Please design the rope drum for the left-hand winch of each leg, four a year. It winds a 1.5 mm steel rope that positions a hanging tool platform.

The gearbox gives 12 N m, 20 at its peak, and 420°/s. We need at least 280 N and 0.28 m/s at the rope. The drum must store 4.2 m in a single layer, wound as a left-hand helix from the outer end. In work 2.3 m of that runs in and out, to a pulley 1,258 above the axis.

Datum: the drum's inner end, 5 in front of the gearbox nose. The shaft is 14 in diameter and ends 31 out, with an M5 thread in its end. A shoulder 20 across stops the drum at the datum, and a washer 32 across clamps it there. Its key is 5 wide, stands 2 proud and is 25 long. A fixed guard with a bore of 85.4 surrounds the drum and should keep slack turns from crossing. The rope's end gets a swaged sleeve, 5 across and 6 long. Dusty hall, indoors.

Force and speed bracket the radius: 12 N m / 280 N allows 42.8 at most, and 0.28 m/s at 420°/s needs 38. I take 41 to the middle of the rope, which gives 293 N and 0.30 m/s.

One turn stores 258 mm, so 4.2 m is 16.3 turns. At a pitch of 1.6 they fill 26 of the 38 between the flanges. The left-hand groove is cut like a thread.

The wound rope is 83.5 across, which leaves 0.95 to the guard, less than a rope's thickness. The flanges are 84 across and clear it by 0.7.

A recess 52 wide and 10 deep in the outer end takes the clamping washer and the rope's sleeve; the rope enters it through a 2.5 hole. The drum is turned from 6061-T6, broached for the key and anodised. At 20 N m the key presses with 2,860 N on 2 x 25 mm, or 57 MPa.

The part in FreeCAD (millimetres):

```python
"""Left drum. The two winches of a leg wind opposite ways, so one drum is grooved left-hand and the other right-hand. The groove is not drawn: it is cut 0.5 deep into the barrel, at a pitch of 1.6."""

import FreeCAD as App
import Part
from FreeCAD import Vector

NX = Vector(-1, 0, 0)
PZ = Vector(0, 0, 1)
DRUM_FLANGE = 2
DRUM_SINK = 0.5
DRUM_RECESS = 10
DRUM_RECESS_D = 52
ROPE_HOLE = 2.5
ROPE_D = 1.5
WINCH_SHAFT = 14
WINCH_KEY = 5
DRUM_L = 42
DRUM_R = 41


def holes(d, depth, normal, points):
    """Holes into the face that looks along normal."""
    return [Part.makeCylinder(d / 2, depth, Vector(*p), normal * -1) for p in points]


def keyway_depth(shaft, key):
    """DIN 6885: from the axis to the floor of the hub's keyway."""
    return shaft / 2 + {4: 1.8, 5: 2.3, 6: 2.8, 8: 3.3}[key]


def drum_rim(r, rope):
    return 2 * r + rope + DRUM_SINK


r = DRUM_R
rope = ROPE_D
length = DRUM_L
shaft = WINCH_SHAFT
key = WINCH_KEY

barrel, rim = 2 * r - DRUM_SINK, drum_rim(r, rope)
part = Part.makeCylinder(barrel / 2, length - 2 * DRUM_FLANGE, Vector(0, 0, DRUM_FLANGE))
part = part.multiFuse([
    Part.makeCylinder(rim / 2, DRUM_FLANGE),
    Part.makeCylinder(rim / 2, DRUM_FLANGE, Vector(0, 0, length - DRUM_FLANGE)),
]).removeSplitter()

part = part.cut(Part.makeCylinder(shaft / 2, length))
for hole in holes(DRUM_RECESS_D, DRUM_RECESS, PZ, [(0, 0, length)]):
    part = part.cut(hole)
part = part.cut(Part.makeBox(keyway_depth(shaft, key), key, length, Vector(0, -key / 2, 0)))
for hole in holes(ROPE_HOLE, r, NX, [(-r, 0, length - DRUM_RECESS / 2)]):
    part = part.cut(hole)

result = part.removeSplitter()
Part.show(result)
```
